Four of these, 800 a year, tie the plate on an air cylinder to the plate under a pump's barrel and keep the two on one axis. They stand at the corners of a 90 mm square and hold the plates' facing sides 130 mm apart; on each spacer's axis the lower plate has a 12 mm seat 5 mm deep and the upper one a 12 mm bore, straight for 6.75 mm, and M8 screws come through both, reaching 9 mm past the lower plate's face and 10.3 mm past the upper's. The upper screws are countersunk, and their heads end 4.75 mm above that plate's lower face. The stalled pump pulls the plates apart with 1,870 N, or 468 N on each spacer; sauce may drip on it, a guard's sheet passes 9 mm from its axis, and a drip tray 11.6 mm from it.

Alignment matters more here than strength, so each end has a pilot for place and a shoulder for length. The spacer is turned from 16 mm bright 304 bar, which needs no cut on its outside, stands drips and stays 1 mm clear of the guard.

The shoulders are 130 mm apart. The pilots measure 11.95 mm, so they have 0.05 mm of play in the 12 mm seats. They are 4.5 mm long and can't touch the floor of the 5 mm seat, so they never hold a plate off its shoulder. An undercut 1 mm wide and 11.4 mm across at each pilot's root leaves no tool radius to hold the shoulder off the seat's edge.

Both ends are tapped M8, 20 mm deep from the pilot's end, and counterbored 8.5 mm across for the pilot's 4.5 mm, so the thread starts level with the shoulder. The screws reach 9 + 4.5 = 13.5 mm into the lower end and 10.3 + 4.5 = 14.8 mm into the upper, short of the bottom. At least 13.5 - 4.5 = 9 mm of thread engages, more than the screw's diameter. The pump's pull alone puts 468 N / 151 mm² = 3 N/mm² on the body round the thread.

Without the counterbore, the upper end might not clamp its plate. The thread would start 4.75 - 4.5 = 0.25 mm below the screw's head, and a countersunk screw may lack full thread for three pitches, or 3.75 mm, under its head, so it could jam up to 3.5 mm before the head seats. The counterbore ends 0.25 + 4.5 = 4.75 mm below the head, and clears that part of the screw by 1 mm. At both ends it also takes the screw's pull off the undercut. A tightened screw that pulled on the pilot's threads would put up to 10,000 N / 52 mm² = 192 N/mm² there at a usual 10 kN, about where soft 304 yields.

The part in CadQuery (millimetres):

```python
"""Spacer. Its pilots sit in bored seats of load plate and cylinder plate, and keep the cylinder on the barrel's axis."""

import cadquery as cq

PITCH = {3: 0.5, 4: 0.7, 5: 0.8, 6: 1, 8: 1.25, 10: 1.5, 16: 1.5}
TAP_DRILL = {3: 2.5, 4: 3.3, 5: 4.2, 6: 5, 8: 6.8, 10: 8.5, 16: 14.5}
TAP_ROOM = 4  # pitches of drilled hole under a blind thread
EDGE = 0.3  # chamfer on machined edges
SPACER_D = 16
SPACER_L = 130
SPACER_THREAD = 8
SPACER_TAP = 20
SPACER_MOUTH = 8.5  # counterbore through the pilot: a countersunk screw may lack full thread under its head
SPACER_SEAT = 12
SPACER_PILOT, SPACER_PILOT_L, SPACER_RELIEF, SPACER_RELIEF_W = SPACER_SEAT - 0.05, 4.5, 11.4, 1

# upper half: body, relief, pilot
half = (
    cq.Workplane("XY", origin=(0, 0, SPACER_L / 2))
    .circle(SPACER_D / 2)
    .extrude(SPACER_L / 2)
    .faces(">Z")
    .edges()
    .chamfer(EDGE)
    .faces(">Z")
    .workplane()
    .circle(SPACER_RELIEF / 2)
    .extrude(SPACER_RELIEF_W)
    .faces(">Z")
    .workplane()
    .circle(SPACER_PILOT / 2)
    .extrude(SPACER_PILOT_L - SPACER_RELIEF_W)
    .faces(">Z")
    .edges()
    .chamfer(0.5)
)

# A blind thread that starts level with the shoulder, with room for the tap under it.
half = (
    half.faces(">Z")
    .workplane()
    .cboreHole(SPACER_THREAD, SPACER_MOUTH, SPACER_PILOT_L, SPACER_TAP)
    .faces(">Z")
    .workplane()
    .hole(TAP_DRILL[SPACER_THREAD], SPACER_TAP + TAP_ROOM * PITCH[SPACER_THREAD])
)

spacer = half.mirror("XY", (0, 0, SPACER_L / 2), union=True)

result = spacer
```
